An electric actuator shifts a locker platform along its anchored base. This part holds the fixed end of the actuator. The datum is the middle of the top face of a steel cross tie, 80 mm wide.
- The actuator's pin is an M10 screw, lying across, 52 mm forward of the datum and 58 mm above it.
- The actuator's eye is slotted 6.2 mm wide. The slot closes 11 mm forward of the pin.
- Force: 4 kN in use and 6 kN at stall, both ways along the actuator.
- Under the deck, wet and gritty.

20 a year.

The pin sits ahead of the tie, so the part is a plate on edge that leans forward from a 60 mm foot. I cut it from 4.76 mm S235, which leaves 0.7 mm a side in the eye's slot.

At stall, 6 kN at 58 mm height puts 348 N m on the foot. Its section modulus is 4.76 x 60² / 6 = 2,856 mm³, which gives 122 MPa.

The tip ends 10 mm ahead of the pin, because the slot closes at 11 mm. With a 10.2 mm hole only 4.9 mm of metal remains there. Pulling at 6 kN shears it at about 129 MPa, close to yield; the working 4 kN gives 86 MPa. This is the part's weak spot, so the actuator's force limit must not be raised.

It is a single laser-cut profile, welded on and then powder coated. The pin's hole is plugged for the coating, as 0.1 mm of powder on its wall would take up all of the screw's 0.2 mm of play.

The model, in CadQuery:

```python
"""Base lug, drawn lying flat: x runs forward and y up from the datum, which lies half way through the plate's thickness."""

import cadquery as cq

PLATE = 4.76
LANE_PITCH = 694
BASE_T = 12
CRADLE_TIE = (60, 10)
SHIFT_Z = 70
SHIFT_L = 320
SHIFT_PIN = 10.2
FEET = (540, 200)

LUG_REACH = (LANE_PITCH - FEET[0] / 2 - SHIFT_L) / 2  # from the middle of a tie to the actuator's pin

high = SHIFT_Z - BASE_T

foot, tip = CRADLE_TIE[0] / 2, LUG_REACH + 10

result = (
    cq.Workplane("XY")
    .polyline([(-foot, 0), (foot, 0), (tip, high - 20), (tip, high + 12), (LUG_REACH - 25, high + 12), (-foot, 12)])
    .close()
    .extrude(PLATE)
    .edges("|Z")
    .filter(lambda e: e.Center().y > high / 2)
    .fillet(10)
    .faces(">Z")
    .workplane(origin=(LUG_REACH, high, 0))
    .hole(SHIFT_PIN)
)
```
